The screw cap of a pesticide tank must close without a drip, also when the aircraft tilts. This piece seals cap to neck.

1. The neck ends in a flat ring, 62 to 68 mm across. A strainer's rim lies flush inside it, from 61.6 down to 53 mm, and should not rattle.
2. The cap has a flat roof inside. Under the roof is a relief 73 mm across and 6 mm high, then an M72 × 3 thread.
3. A nut, 18 mm across flats, sits in the middle of that roof.
4. The cap is closed by hand with about 2 N m, several times a day. The seal must stay in the cap when it comes off.
5. It meets crop chemicals, water and sun. 200 a year, plus spares.

A flat ring does this, because both faces are flat and the thread supplies the squeeze. EPDM suits water and sun; each chemical still has to be checked against it. The ring is cut by laser from sheet, so there is no tool to pay for.

The outside is 73, which fills the relief. The thread's crests below it are narrower, so the ring is pushed past them once and stays in the cap.

The bore is 58. The ring then covers the neck's whole sealing face and 1.8 mm of the strainer's rim, which it holds down. It also stands well clear of the nut.

At 2 mm thick, a squeeze of 0.4 mm is 20%, and the 3 mm pitch gives that in about an eighth of a turn after contact. In solid EPDM, 2 N m by hand does not reach that squeeze. With a friction of 0.2 in the thread and on the ring, it presses with about 140 N. The ring bears on 950 mm² of neck and rim, and at a modulus of about 4 MPa a squeeze of 20% takes at least 0.2 × 4 × 950 = 760 N. The ring would give less than 0.1 mm, which is too little if the faces are not quite flat.

The sheet is therefore closed-cell EPDM foam that gives 20% at about 0.07 MPa. That takes 67 N, or about 1 N m at the cap. Whether 2 N m by hand reaches the squeeze in this foam, and how long the foam lasts under a cap that is turned several times a day, is to be tested.

The part in CadQuery (millimetres):

```python
"""Cap seal."""

import cadquery as cq

NECK_BORE = 58
LID_RELIEF = (73, 6)
SEAL_T = 2  # closed-cell EPDM foam that gives 20% at about 0.07 MPa

seal = (
    cq.Workplane("XY")
    .circle(LID_RELIEF[0] / 2)
    .circle(NECK_BORE / 2)
    .extrude(SEAL_T)
)

result = seal
```
